- Rear half of a pool robot's carrying bow, with both pivot hubs. A front half closes it on the plane y = 0 by six 2.9 mm screws at (x, z) = (±37, 95), (±120, 86), (±176, 52).
- Datum: pivot axis at the robot's middle; x across, z up the bow.
- Pivot pads on the body at x = ±153.5; deck at z = 31.
- Pivot pins: 16 mm, each with a 33.4 mm head between x = 185.5 and 188.5 and a 10 mm wide tab reaching 41 mm up the arm.
- A sprung 6 mm ball presses on each pad, 13.5 mm below the axis.
- Fixed stops end the swing at 45 degrees each way; their blocks span radius 20 to 25 below the axis.
- Lifts 200 N, shared by two pivots.
- Wet hands, sun, chlorinated water; 20,000 a year.

The lift sets the section. With 100 N at each pivot and a hand 80 mm wide, the grip bends with about 13 N m. This half is 13 mm deep and 18 mm high with 2.2 mm walls, roughly 400 mm³ of section modulus, so even alone it sees 33 MPa. ASA carries that and stands the sun. The grip's underside is 55 mm above the deck, enough for fingers.

I keep both hubs whole in this half, so no joint crosses the pivots. Each is 39 mm across and hollow, with a sleeve for the pin and a second one for the ball and its spring; slides core them from the sides. A lug 4 mm wide under each hub reaches radius 22.6 and meets the stops. Notches 2.5 mm deep take the pins' tabs. Above the hubs they cut right through the arms' 2.2 mm walls, over a height of 22 mm; the tabs cover these openings but don't seal them, so water gets into the bow and runs out again there. An arm bends with only about 2 N m at that height, which is under 10 MPa even in this half alone. The screw heads sink into 7 mm wells in the rear face.

The model, in CadQuery:

```python
"""Handle."""

import math
import cadquery as cq

WALL = 2.5
DRAFT = 1
FINE_DRAFT = 0.6
PLAY = 0.3  # between mouldings
CORNER_R, ROOT_R = 1.25, 0.6  # inside corners between walls, and at the feet of ribs and bosses
GATE_ROOM = 0.7  # over what a gate leaves standing
SMALL_CLEAR_D = 3.3
HANDLE_OUTER = [(96, 104, 20), (188, 70, 30), (188, 0)]
HANDLE_INNER = [(93, 86, 10), (163, 61, 12), (165, 0)]
HANDLE_HALF, HANDLE_WALL, HANDLE_BEVEL = 13, 2.2, 2.5
HUB_D, HUB_X, HUB_END_X = 39, 154, 188
HANDLE_SCREWS = [(-176, 52), (-120, 86), (-37, 95), (37, 95), (120, 86), (176, 52)]
LOCK_T = 3
LOCK_TAB_W = 10
LOCK_TAB_L = 41
LOCK_X = HUB_END_X + 0.5 - LOCK_T
PIVOT_D = 16
DETENT_R = 13.5
DETENT_BALL_D = 6
STOP_W, STOP_R = 4, 22.6


def slope(degrees):
    return math.tan(math.radians(degrees))


def whole(half):
    """An outline from its half."""
    return [(-p[0], *p[1:]) for p in reversed(half) if p[0]] + list(half)


def oblong(length, width, radius=0, u=0, v=0):
    return [(u + a * length / 2, v + b * width / 2, radius) for a, b in ((-1, -1), (1, -1), (1, 1), (-1, 1))]


def inset(outline, by):
    """The outline with all its sides moved inward."""
    corners = [cq.Vector(*p[:2]) for p in outline]
    turn = math.copysign(1, sum(a.cross(b).z for a, b in zip(corners, corners[1:] + corners[:1])))
    moved = []
    for k, p in enumerate(outline):
        come = (corners[k] - corners[k - 1]).normalized()
        go = (corners[(k + 1) % len(corners)] - corners[k]).normalized()
        shift = cq.Vector(-come.y - go.y, come.x + go.x) * (turn * by / (1 + come.dot(go)))
        radius = p[2] if len(p) > 2 else 0
        moved.append((p[0] + shift.x, p[1] + shift.y, radius and max(radius - math.copysign(1, come.cross(go).z * turn) * by, 0.4)))
    return moved


def border(outline, plane="XY", height=0):
    """The wire of an outline, with its corners rounded."""
    corners = [cq.Vector(*p[:2]) for p in outline]
    wire = cq.Workplane(plane).workplane(offset=height)
    for k, p in enumerate(outline):
        here, radius = corners[k], p[2] if len(p) > 2 else 0
        start = here
        if radius:
            back = (corners[k - 1] - here).normalized()
            on = (corners[(k + 1) % len(corners)] - here).normalized()
            half = math.acos(max(back.dot(on), -1)) / 2
            reach = radius / math.tan(half)
            start, end = here + back * reach, here + on * reach
            middle = here + (back + on).normalized() * (radius / math.sin(half) - radius)
        wire = wire.lineTo(start.x, start.y) if k else wire.moveTo(start.x, start.y)
        if radius:
            wire = wire.threePointArc((middle.x, middle.y), (end.x, end.y))
    return wire.close()


def stack(plane, *levels):
    """A faceted body through (height, outline) levels."""
    wires = [border(outline, plane, height).val() for height, outline in levels]
    return cq.Workplane(obj=cq.Solid.makeLoft(wires, True))


def turned(outline):
    """A body of revolution about z from its outline (r, z)."""
    return border(outline, "XZ").revolve(360, (0, 0), (0, 1))


def post(d, start, end, draft=DRAFT):
    """A round boss or core pin along z that narrows toward its end."""
    return turned([(0, start), (d / 2, start), (d / 2 - abs(end - start) * slope(draft), end), (0, end)])


def boss(d, foot, top, draft=DRAFT):
    """A post that stands with a rounded root on the wall at its foot."""
    sunk, skirt = foot - math.copysign(0.5, top - foot), d / 2 + ROOT_R + 0.1
    return turned([(0, sunk), (skirt, sunk), (skirt, foot), (d / 2, foot, ROOT_R), (d / 2 - abs(top - foot) * slope(draft), top), (0, top)])


def bow(depth, foot=0):
    """The rear half of the handle's bow, this deep under its skin."""
    outline = whole([*HANDLE_OUTER[:-1], (HANDLE_OUTER[-1][0], foot)]) + whole([*HANDLE_INNER[:-1], (HANDLE_INNER[-1][0], foot)])[::-1]
    return stack(
        "XZ",
        (0, inset(outline, depth)),
        (-(HANDLE_HALF - HANDLE_BEVEL - 0.4 * depth), inset(outline, depth + 0.25)),
        (-(HANDLE_HALF - depth), inset(outline, HANDLE_BEVEL + 0.4 * depth)),
    )


def tab_notches():
    """Where the pivot pins' tabs lie in the arms."""
    mouth, length = HUB_END_X + 1, LOCK_TAB_L + GATE_ROOM
    outline = oblong(LOCK_TAB_W + 2 * PLAY, length, 3, v=length / 2)
    notch = stack("YZ", (mouth, outline), (LOCK_X, inset(outline, (mouth - LOCK_X) * slope(DRAFT))))
    return notch.mirror("YZ", union=True)


def hub_cores():
    """What the mould's slides form in the hubs."""
    ball, r, floor, mouth = (0, -DETENT_R, 0), HUB_D / 2 - WALL, HUB_X + WALL, HUB_END_X + 1
    room = turned([(0, mouth), (r, mouth), (r - (mouth - floor) * slope(FINE_DRAFT), floor, CORNER_R), (0, floor)])
    bore = turned([(0, HUB_X - 1), (PIVOT_D / 2 + 0.05, HUB_X - 1), (PIVOT_D / 2 + 0.05, HUB_X + WALL), (PIVOT_D / 2 + 0.45, LOCK_X - ROOT_R), (PIVOT_D / 2 + 0.45 + ROOT_R, LOCK_X), (0, LOCK_X)])
    core = (
        room.cut(boss(PIVOT_D + 5, floor, LOCK_X, FINE_DRAFT))
        .cut(post(DETENT_BALL_D + 5, HUB_X, LOCK_X, FINE_DRAFT).translate(ball))
        .union(bore)
        .union(post(DETENT_BALL_D + 0.9, LOCK_X, HUB_X - 1, FINE_DRAFT).translate(ball))
    )
    placed = core.val().moved(cq.Location(cq.Plane.named("YZ")))
    return cq.Workplane(obj=placed).mirror("YZ", union=True)


def on_bow(body):
    """The body at each screw on the handle's parting face, its own z pointing to the front."""
    return cq.Workplane("XZ").pushPoints(HANDLE_SCREWS).eachpoint(lambda place: body.val().moved(place), True)


hub = (
    cq.Workplane("YZ")
    .workplane(offset=HUB_X)
    .circle(HUB_D / 2)
    .extrude(HUB_END_X - HUB_X)
    .mirror("YZ", union=True)
)
stop = (
    cq.Workplane("YZ")
    .workplane(offset=HUB_X + 2)
    .center(0, 2.5 - STOP_R)
    .rect(STOP_W, 5)
    .extrude(HUB_END_X - HUB_X - 10)
    .mirror("YZ", union=True)
)
draft = stack("XZ", *[(y, oblong(2 * (HUB_X + abs(y) * slope(FINE_DRAFT)), 60)) for y in (-HUB_D, 0, HUB_D)])
screw_holes = cq.Workplane("XZ").pushPoints(HANDLE_SCREWS).circle(SMALL_CLEAR_D / 2).extrude(-3)

result = (
    bow(0)
    .cut(bow(HANDLE_WALL, HUB_D / 2 - HANDLE_WALL))
    .union(hub)
    .union(stop)
    .cut(draft)
    .union(on_bow(boss(10.4, HANDLE_WALL - HANDLE_HALF, 0)))
    .cut(screw_holes)
    .cut(on_bow(post(7, -HANDLE_HALF - 1, -2)))
    .cut(hub_cores())
    .cut(tab_notches())
)
```
